- Strain relief inside a folded steel lever: it must hold an earthing cable against a pull of 100 N along its length.
- Datum: the inner face of the lever's back, with the cable's centreline above it. The flat there is 28 mm wide.
- Cable jacket 8.5 mm across, in a protective sleeve 0.4 mm thick. Squeeze the jacket by 8 to 20%.
- Two M3 × 5 countersunk screws come from outside through the 2 mm back, 10.25 mm either side of the centreline.
- A spring wire passes over one side: more than 9.5 mm off centre, stay under 3.5 mm high there.
- Rain and solvent splashes.
- 6,000 a year.

Even a plain M3 nut on the strap would reach 1.5 + 2.4 = 3.9 mm, over the 3.5 mm allowed under the spring wire, so the strap itself is tapped M3. At 1.5 mm thick it gives three turns of thread, and the screws draw it down onto the back.

The arch is 8.1 mm high inside. Less two sleeve walls, that leaves 7.3 mm for the 8.5 mm jacket, a squeeze of 14%, in the middle of the range. Its crown has an inside radius of 4.25 mm, so it presses the cable over a wide arc. Whether this holds 100 N has to be tested.

The feet lie flat and reach 27.5 mm across, just inside the 28 mm flat, and stay well under the spring wire.

The strap is 304 stainless, 10 mm wide, cut by laser and formed with inside bends of one thickness or more. Its corners are rounded to 2 mm, and tumbling takes the sharpness off the edges that face the sleeve.

The part in CadQuery (millimetres):

```python
"""Cable saddle. A strap that stands on z = 0 and arches over the x axis."""

from math import cos, radians, sin
import cadquery as cq

M3 = 3
SADDLE_W = 10
SADDLE_T = 1.5
SADDLE_SPAN = 27.5
SADDLE_SCREWS = 20.5
SADDLE_CORNER = 2
ARCH_R, ARCH_ANGLE, ARCH_SIDE = 4.25, 85, 1.5
ARCH_FOOT = (ARCH_R + 2 * SADDLE_T) * sin(radians(ARCH_ANGLE)) + ARCH_SIDE * cos(radians(ARCH_ANGLE))

# Ends of the straight sides of the arch, on the middle line of the strap
bend_r = 1.5 * SADDLE_T
low_y = ARCH_FOOT - bend_r * sin(radians(ARCH_ANGLE))
low_z = SADDLE_T / 2 + bend_r * (1 - cos(radians(ARCH_ANGLE)))
high_y = low_y - ARCH_SIDE * cos(radians(ARCH_ANGLE))
high_z = low_z + ARCH_SIDE * sin(radians(ARCH_ANGLE))

path = (
    cq.Workplane("YZ")
    .moveTo(-SADDLE_SPAN / 2, SADDLE_T / 2)
    .lineTo(-ARCH_FOOT, SADDLE_T / 2)
    .tangentArcPoint((-low_y, low_z), relative=False)
    .lineTo(-high_y, high_z)
    .tangentArcPoint((high_y, high_z), relative=False)
    .lineTo(low_y, low_z)
    .tangentArcPoint((ARCH_FOOT, SADDLE_T / 2), relative=False)
    .lineTo(SADDLE_SPAN / 2, SADDLE_T / 2)
)

saddle = (
    cq.Workplane("XZ", origin=(0, -SADDLE_SPAN / 2, 0))
    .rect(SADDLE_W, SADDLE_T, centered=(True, False))
    .sweep(path)
    .edges("|Z")
    .fillet(SADDLE_CORNER)
    .copyWorkplane(cq.Workplane("XY", origin=(0, 0, SADDLE_T)))
    .pushPoints([(0, -SADDLE_SCREWS / 2), (0, SADDLE_SCREWS / 2)])
    .hole(M3)
)

result = saddle
```
